A box on the back of a prosthetic hand holds two small servos and needs a lid that a clinic can open with a small screwdriver; one is needed this year. The box is 58 x 73 mm outside with 2 mm walls, whose inner faces may be notched up to 1 mm deep near the top. From the middle of the opening at the walls' top, with y toward the fingers and z outward, a 15 mm pulley turns about y = -10.5, z = -10, between x = 22.9 and 26.4. The wall at x = -29 to -27 has a gap from y = -25 to 21.5, where a neighbouring lid's edge lies with its top at z = -1.5; this lid must close the gap and hold that edge down. The servos give off heat, the air is dry, and the lid bears only handling.

The lid has to locate itself, let heat out and hold its neighbour, with no screws to lose. For one piece, printed PLA needs no tooling. The plate is 3 mm thick. A lip 1.5 mm thick and 3 mm deep drops into the opening with 0.25 mm of play all round.

At the finger end a hook with a small square ledge goes in first. At the wrist end a ramped barb clicks in and lets go again when a screwdriver lifts the lid at the 8 mm nick above it. Both reach 0.7 mm into the wall.

The pulley's top stands at z = -2.5, above the lip's lower edge at -3, so the lip is cut away there for 15 mm. Along the gap a skirt reaches down to z = -1.4, 0.1 mm above the neighbour's edge. Twelve slanted slots, 13 x 1.8 mm, let the heat out; they end just inside the lip, so none is blocked.

The part in CadQuery (millimetres):

```python
"""Servo cover."""

import cadquery as cq

DECK_Y = 27
BOX_WALL = 2
SERVO_BOX = ((-35, 23), (DECK_Y, 48), (21, 94))  # x, y, z
CONTROL_BOX = ((SERVO_BOX[0][1] - BOX_WALL, 44.5), (DECK_Y, 43.5), (30.5, 84.5))
BOX_Z = sum(SERVO_BOX[2]) / 2
WINDOW_TOP = 79
COVER_T = 3
LIP_T, LIP_H, LIP_PLAY = 1.5, 3, 0.25
BARB, BARB_L, BARB_DROP = 0.7, 6, 1.5  # reach into the wall, length, crest under the wall's top
BARB_PLAY, HOOK_LEDGE = 0.1, 0.45
PRY_NICK = (8, 1)  # for a screwdriver, under the servo cover's wrist edge
COVER_VENT = (13, 1.8)
SERVO_COVER_GRID, SERVO_COVER_SLANT = (14.3, 18), 31
SERVO_Y = 38
LITTLE_SERVO = cq.Vector(-26.5, SERVO_Y, 47)
PULLEY_D = 15


def block(x, y, z):
    """A box between limits."""
    return cq.Workplane(origin=(x[0], y[0], z[0])).box(x[1] - x[0], y[1] - y[0], z[1] - z[0], centered=False)


def within(limits, by=BOX_WALL):
    return limits[0] + by, limits[1] - by


def barb(ledge, length=BARB_L):
    """About the inner top edge of a wall, with y into it. With a square ledge it is a hook; without, a ramp lets it go."""
    root, back = LIP_PLAY + BARB - ledge - BARB_DROP, -LIP_PLAY - LIP_T / 2
    crest = [(BARB, -BARB_DROP - 0.2), (BARB, -BARB_DROP)] + ([(BARB - ledge, -BARB_DROP)] if ledge else [])
    return (
        cq.Workplane("YZ")
        .polyline([(back, -LIP_H), (-LIP_PLAY, -LIP_H), *crest, (-LIP_PLAY, root), (back, root)])
        .close()
        .extrude(length / 2, both=True)
    )


def cover(box, vents):
    """A cover about the middle of its inner face: x across, y toward the fingers, z outward."""
    x, _, z = box
    width, length = x[1] - x[0], z[1] - z[0]
    lip_w, lip_l = (size - 2 * (BOX_WALL + LIP_PLAY) for size in (width, length))
    lip = (
        cq.Workplane()
        .rect(lip_w, lip_l)
        .extrude(-LIP_H)
        .edges("|Z")
        .fillet(1)
        .faces("<Z")
        .edges()
        .chamfer(0.3)
        .cut(cq.Workplane().rect(lip_w - 2 * LIP_T, lip_l - 2 * LIP_T).extrude(-LIP_H))
    )
    part = (
        cq.Workplane()
        .box(width, length, COVER_T, centered=(True, True, False))
        .faces(">Z")
        .edges()
        .chamfer(0.5)
        .union(lip)
    )
    # The servo cover hooks in at the finger end and clicks at the wrist end
    for turn, ledge in ((0, HOOK_LEDGE), (180, 0)):
        seat = barb(ledge).translate((0, length / 2 - BOX_WALL, 0))
        part = part.union(seat.rotate((0, 0, 0), (0, 0, 1), turn))
    for u, v, slant in vents:
        part = part.cut(cq.Workplane().center(u, v).slot2D(*COVER_VENT, 90 - slant).extrude(COVER_T))
    return part


def window_span():
    """Along a cover: what fits into the gap in the dividing wall."""
    return within((CONTROL_BOX[2][0] + BOX_WALL - BOX_Z, WINDOW_TOP - BOX_Z), LIP_PLAY)


x, y, z = SERVO_BOX
across, along = SERVO_COVER_GRID
places = [(i, j) for i in range(4) for j in range(4) if i in (0, 3) or j in (0, 3)]
edge, end = (x[0] - x[1]) / 2, (z[0] - z[1]) / 2
pulley_y = LITTLE_SERVO.z - BOX_Z

result = (
    cover(SERVO_BOX, [((i - 1.5) * across, (1.5 - j) * along, SERVO_COVER_SLANT * (-1) ** j) for i, j in places])
    # a skirt shuts the gap in the dividing wall and holds the controller cover's inner edge down
    .union(block((edge, edge + BOX_WALL + LIP_PLAY), window_span(), (CONTROL_BOX[1][1] + COVER_T + BARB_PLAY - y[1], 0)))
    # the lip leaves room for the lower pulley
    .cut(block((-edge - 2 * BOX_WALL, -edge), (pulley_y - PULLEY_D / 2, pulley_y + PULLEY_D / 2), (-LIP_H, 0)))
    .cut(block((-PRY_NICK[0] / 2, PRY_NICK[0] / 2), (end, end + BOX_WALL), (0, PRY_NICK[1])))
)
```
